Each of the four arms of a racing quadcopter carries one motor, and 2,000 are needed a year. Measure from the motor axis, x outward. The motor stands on top, on M3 holes in a 16 × 19 mm cross, with 4 mm screws from below and a shaft end that needs a 6 mm hole. A propeller guard may be fixed at radius 19, at 0 and ±69°. The root fits a 3 mm gap between a flat plate below and two 5.5 mm hexagon spacers above, on M3 screws at x −75, y ±11; the plate supports it to x −95, except over a 15 mm hole centred at x −82, y 0. A speed controller is tied on between motor and root. Thrust is 10 N upward. The arm itself may bend 1 mm and weigh about 15 g, at a cost that excludes carbon laminate.

Stiffness at 15 g settles this arm. Aluminium 7075-T6 sheet, 3 mm thick, fills the gap, and the router hollows it from below, leaving a rim at least 1.2 mm wide. The web is 1.5 mm under the motor and out to 40 mm, then 2.1 mm to 65 mm, because the moment grows towards the root. Around the root screws the arm stays solid. Behind them, where the moment falls again, a last hollow leaves a 1.3 mm web.

At 40 mm the stress is 400 N mm / 6.6 mm³ = 61 MPa, and the tip bends about 0.8 mm. The root runs to x −93, 18 mm past the screws, so they share 10 × 93 / 18 = 52 N.

Eight radial slots, 3.1 mm wide, take the motor's cross in four positions. The 1.5 mm web leaves 2.5 mm of a 4 mm screw in the motor. Two 15 × 3 mm slots and shallow recesses in the edges hold the controller's ties. All hollows are on one face, so the arm is cut in one set-up and then anodised.

The part in FreeCAD (millimetres):

```python
"""Arm."""

import math

import FreeCAD as App
import Part
from FreeCAD import Vector

ARM_T = 3
SCREW_HOLE_D = 3.2
MOTOR_BORE_D = 6.5
MOTOR_CROSS = (16, 19)  # 22xx motor base, M3
MOTOR_SLOTS, MOTOR_SLOT_W = 8, 3.1
GUARD_HOLE_D, GUARD_HOLE_R, GUARD_HOLE_ANGLE = 2.6, 19, 69
ARM_SLOT, ARM_SLOT_X = (15, 3, 1.1), (-29, -54.5)  # rounded windows are (size along X, size along Y, radius)
ROOT_X, ROOT_Y, ROOT_SPARE_X = -75, 11, -83
ARM_HALF = [(22.3, 2.7, 3), (12, 6.7, 7), (10.2, 21.3, 3.5), (4.3, 21.3, 3.5), (-1.5, 14.8, 12), (-15, 12.6, 80), (-30, 11.6, 1), (-31.5, 10.5, 2),
            (-52, 10.5, 2), (-53.5, 11.6, 1), (-70, 12.3, 2), (-72, 15, 3), (-77.5, 15, 4), (-93, 6, 4)]
ARM_RIM = 1.2  # the pad is 1.5 thick inside it, and takes M3 x 4 motor screws
ARM_NECK = ARM_HALF[:6] + [(-31, 10.5, 20)]
ARM_POCKETS = [(ARM_NECK + [(-66, 10.5, 3)], 0.9), (ARM_NECK + [(-41, 10.5, 3)], 1.5), ([(-79, 14, 3), ARM_HALF[-1]], 1.7)]  # (half outline with its rim, depth)
SIGNS = (-1, 1)
ROOT_HOLES = [(ROOT_X, s * ROOT_Y) for s in SIGNS]
Z = Vector(0, 0, 1)


def profile(corners):
    """A face through corners (x, y, radius)."""
    points = [Vector(x, y, 0) for x, y, _ in corners]
    arcs = []
    for i, (_, _, radius) in enumerate(corners):
        corner = points[i]
        back = (points[i - 1] - corner).normalize()
        ahead = (points[(i + 1) % len(points)] - corner).normalize()
        half_angle = back.getAngle(ahead) / 2
        length = radius / math.tan(half_angle)
        middle = (back + ahead).normalize() * (radius / math.sin(half_angle) - radius)
        arcs.append((corner + back * length, corner + middle, corner + ahead * length))
    edges = []
    for i, arc in enumerate(arcs):
        edges.append(Part.LineSegment(arcs[i - 1][2], arc[0]).toShape())
        edges.append(Part.Arc(*arc).toShape())
    return Part.Face(Part.Wire(edges))


def fore(corners):
    """The same corners mirrored across the X axis, in reverse order."""
    return [(x, -y, r) for x, y, r in reversed(corners)]


def arm_pocket(half):
    """What lies inside the rim of that part of the arm."""
    return profile(half + fore(half)).makeOffset2D(-ARM_RIM)


def motor_slot(angle):
    """A radial slot for a motor screw, at that angle."""
    x1, x2 = MOTOR_CROSS[0] / 2, MOTOR_CROSS[1] / 2
    r = MOTOR_SLOT_W / 2
    wire = Part.Wire([
        Part.LineSegment(Vector(x1, -r, 0), Vector(x2, -r, 0)).toShape(),
        Part.Arc(Vector(x2, -r, 0), Vector(x2 + r, 0, 0), Vector(x2, r, 0)).toShape(),
        Part.LineSegment(Vector(x2, r, 0), Vector(x1, r, 0)).toShape(),
        Part.Arc(Vector(x1, r, 0), Vector(x1 - r, 0, 0), Vector(x1, -r, 0)).toShape(),
    ])
    return Part.Face(wire).extrude(Z * ARM_T).rotated(Vector(0, 0, 0), Z, angle)


def hole(x, y, diameter):
    """A cutter for a hole through the arm."""
    return Part.makeCylinder(diameter / 2, ARM_T, Vector(x, y, 0))


arm = profile(ARM_HALF + fore(ARM_HALF)).extrude(Z * ARM_T)

cutters = [hole(0, 0, MOTOR_BORE_D)]
cutters += [motor_slot((i + 0.5) * 360 / MOTOR_SLOTS) for i in range(MOTOR_SLOTS)]
length, width, radius = ARM_SLOT
for x in ARM_SLOT_X:
    side = [(x + length / 2, width / 2, radius), (x - length / 2, width / 2, radius)]
    cutters.append(profile(side + fore(side)).extrude(Z * ARM_T))
for angle in (-GUARD_HOLE_ANGLE, 0, GUARD_HOLE_ANGLE):
    a = math.radians(angle)
    cutters.append(hole(GUARD_HOLE_R * math.cos(a), GUARD_HOLE_R * math.sin(a), GUARD_HOLE_D))
for x, y in ROOT_HOLES + [(ROOT_SPARE_X, 0)]:
    cutters.append(hole(x, y, SCREW_HOLE_D))
arm = arm.cut(cutters)

for half, depth in ARM_POCKETS:
    arm = arm.cut(arm_pocket(half).extrude(Z * depth)).removeSplitter()

result = arm
Part.show(result)
```
